The skids of a mower head are set by a threaded spindle. This part is the spindle's nut, and it must tilt as the skids swing.

- Datum: the middle between two tower cheeks.
- Cheeks: 5 thick, 40 apart, with bores of 40.4 in line.
- Spindle: M16, crossing the bores' axis at right angles, in the middle.
- Discs of 54 × 3 on the cheeks' outer sides keep the part in place. Each has two M5 × 10 screws, 13 each side of the axis, on a line square to the spindle.
- The part must turn freely with the discs tight.
- Worst load: 4 kN along the spindle, when the machine drives its front guard into a bank.
- Turned by spanner now and then; dirt and rain.
- 200 a year.

A round bar across both cheeks is nut and hinge in one. I turn it to 40 mm diameter in S235, for 0.4 mm of play in the bores, and zinc-plate it.

It is 51 mm long, 0.5 mm proud of each cheek, so the discs tighten on the bar and not on the cheeks, and it stays free to tilt.

The M16 thread crosses the full diameter, 40 mm or 2.5 diameters. That long thread spreads the load and the wear, so mild steel is enough. Each cheek bears 2,000 N / (5 × 40 mm) = 10 MPa. Bending between the cheeks, 4,000 × 45 / 4 = 45 Nm, makes under 20 MPa in the drilled section.

Each end has two M5 threads, 9 mm deep, for the 7 mm of screw that pass the disc. Their drillings stay almost 10 mm from the M16 hole, so they never break into the spindle's thread.

The model, in build123d:

```python
"""Trunnion."""

import math
from build123d import *

LEFT, RIGHT = SIDES = (-1, 1)


def facing(point, direction, x_dir=None):
    """A place whose z axis has that direction."""
    return Location(Plane(point, x_dir=x_dir or ((0, 1, 0) if abs(direction[1]) < 0.5 else (1, 0, 0)), z_dir=direction))


TOWER_Y = (-110, -65)
TOWER_T = 5
TRUNNION_D = 40
TRUNNION_SCREWS = (-13, 13)


def outline(points, radius=0):
    """A polygon with rounded corners; a third number in a point is that corner's own radius."""
    corners = [(Vector(p[0], p[1]), p[2] if len(p) > 2 else radius) for p in points]
    if sum(a[0].cross(b[0]).Z for a, b in zip(corners, corners[1:] + corners[:1])) < 0:
        corners.reverse()
    turns = []
    for (before, _), (here, r), (after, _) in zip(corners[-1:] + corners, corners, corners[1:] + corners[:1]):
        back, on = (before - here).normalized(), (after - here).normalized()
        half = math.radians(back.get_angle(on)) / 2
        reach = r / math.tan(half)
        turns.append((here + back * reach, here + (back + on).normalized() * (r / math.sin(half) - r) if r else None, here + on * reach))
    edges = []
    for (start, middle, end), following in zip(turns, turns[1:] + turns[:1]):
        if middle is not None:
            edges.append(Edge.make_three_point_arc(start, middle, end))
        if (following[0] - end).length > 1e-5:
            edges.append(Edge.make_line(end, following[0]))
    return Face(Wire(edges))


def rod(d, start, end, mode=Mode.ADD):
    """A cylinder from one point to another."""
    way = Vector(end) - Vector(start)
    with Locations(Plane(start, z_dir=way)):
        Cylinder(d / 2, way.length, align=(Align.CENTER, Align.CENTER, Align.MIN), mode=mode)


PITCH = {3: 0.5, 4: 0.7, 5: 0.8, 6: 1, 8: 1.25, 10: 1.5, 12: 1.75, 16: 2, 20: 2.5}


def tap_drill(d):
    return round(d - PITCH[d] + 0.01, 1)


def blind_thread(d, depth, at, direction):
    """A tapped hole that enters at a point, with the tap drill's run-on and point below it."""
    core, floor = tap_drill(d) / 2, depth + 3 * PITCH[d]
    profile = [(0, 0), (d / 2, 0), (d / 2, depth), (core, depth), (core, floor), (0, floor + core * math.tan(math.radians(31)))]
    revolve(facing(at, direction) * (Plane.XZ * outline(profile)), Axis(at, direction), mode=Mode.SUBTRACT)


def grid(us, vs):
    return [(u, v) for u in us for v in vs]


TOWER_GAP = TOWER_Y[1] - TOWER_Y[0] - TOWER_T
TRUNNION_HALF = TOWER_GAP / 2 + TOWER_T + 0.5

with BuildPart() as trunnion:  # the nut of the skid spindle, M16
    Cylinder(TRUNNION_D / 2, 2 * TRUNNION_HALF)
    rod(16, (-TRUNNION_D, 0, 0), (TRUNNION_D, 0, 0), Mode.SUBTRACT)
    for y, way in grid(TRUNNION_SCREWS, SIDES):
        blind_thread(5, 9, (0, y, way * TRUNNION_HALF), (0, 0, -way))

result = trunnion.part
```
